- Props up the middle of a sheet-metal deck on a robot's base, front to back.
- The deck is 1.9 mm aluminium, held along both long edges, 262 mm apart. This support runs midway between them.
- Below: three cross members, 12.7 thick, at 80, 600 and 1,125 from the front end of the base's frame, which lies 88 behind the front of the control panel. Their tops are 29.1 below the deck's underside. M4 threads can be put in them 27.5 to each side of the support's middle.
- Room lengthwise: 0 to 1,200 from the same end.
- Load: a leaning hand, 300 N anywhere.
- Dry inside the base, out of sight.
- Quantity: 400 a year.

Without a prop the deck would bend over the full 262 mm. Taking a strip 150 mm wide, 300 N gives about 220 MPa, beyond the yield of 5052-H32 sheet, about 190 MPa. A prop 40 mm wide leaves free spans of 111 mm, and the stress falls to about 90 MPa.

The piece itself has to span 525 mm between cross members. I fold 1.21 mm 5052-H32 into a top hat, 40 mm wide and 29.1 mm high with 15 mm feet. Its second moment is about 20,000 mm⁴, so 300 N at mid-span gives about 30 MPa and 0.6 mm of sag. A flat bar of the same weight would be far softer.

The feet take six M4 screws from above. Inside bend radii equal the sheet's thickness. It stays uncoated, as nobody sees or touches it.

The part in FreeCAD (millimetres):

```python
"""Deck bearer. x is measured from its middle, y from the front end of the base's frame, and z from the bench under the robot's feet:
the cross members' tops are at 102 and the deck's underside at 131.1."""

import math

import FreeCAD as App
import Part
from FreeCAD import Vector

CLEAR = {3: 3.4, 4: 4.5, 5: 5.5, 6: 6.6, 8: 9}  # ISO 273 medium
GAUGE_18 = 1.21
GROOVE_Z = 131.1
BEARER_W = 40
BEARER_FOOT = 15
BEARER_ENDS = (3, 1172)
CROSS_Y = (80, 600, 1125)
BED_BACK = -30
Y_SEAT_Z = 132
DOWN = Vector(0, 0, -1)


def drilled(shape, points, out, d, depth):
    """Holes into the face whose outward normal is out."""
    return shape.cut([Part.makeCylinder(d / 2, depth, Vector(*p), out * -1) for p in points])


def rounded(corners):
    """The face inside a closed outline of (point, radius) corners, the last of them sharp."""
    edges, at = [], corners[-1][0]
    for (o, _), (p, r), (q, _) in zip(corners[-1:] + corners, corners, corners[1:] + corners[:1]):
        if r == 0:
            edges.append(Part.makeLine(at, p))
            at = p
            continue
        a, b = (p - o).normalize(), (q - p).normalize()
        turn = a.getAngle(b)
        setback = r * math.tan(turn / 2)
        start, end = p - a * setback, p + b * setback
        middle = p + (b - a).normalize() * (r / math.cos(turn / 2) - r)
        edges += [Part.makeLine(at, start), Part.Arc(start, middle, end).toShape()]
        at = end
    return Part.Face(Part.Wire(edges))


def bent(path, t, r):
    """The section of a sheet of thickness t that lies to the left of path, its bends of inside radius r."""
    path = [Vector(x, 0, z) for x, z in path]
    ways = [(b - a).normalize() for a, b in zip(path, path[1:])]
    normals = [Vector(-w.z, 0, w.x) for w in ways]
    other = [p + (m + n) * (t / (1 + m.dot(n))) for p, m, n in zip(path, normals[:1] + normals, normals + normals[-1:])]
    left = [n.dot(b) > 0 for n, b in zip(normals, ways[1:])]
    path_radii = [0] + [r + t if turn else r for turn in left] + [0]
    other_radii = [0] + [r if turn else r + t for turn in left] + [0]
    return rounded(list(zip(path, path_radii)) + list(zip(other, other_radii))[::-1])


CROSS_TOP = Y_SEAT_Z + BED_BACK
BEARER_SCREWS_X = [side * (BEARER_W + BEARER_FOOT) / 2 for side in (-1, 1)]


def make_deck_bearer():
    t, half, (front, rear) = GAUGE_18, BEARER_W / 2, BEARER_ENDS
    web, toe, top = half - t, half + BEARER_FOOT, GROOVE_Z - t
    section = bent([(-toe, CROSS_TOP), (-web, CROSS_TOP), (-web, top), (web, top), (web, CROSS_TOP), (toe, CROSS_TOP)], t, t)
    section.translate(Vector(0, front, 0))
    bearer = section.extrude(Vector(0, rear - front, 0))
    return drilled(bearer, [(x, y, CROSS_TOP) for x in BEARER_SCREWS_X for y in CROSS_Y], DOWN, CLEAR[4], t)


result = make_deck_bearer()
Part.show(result)
```
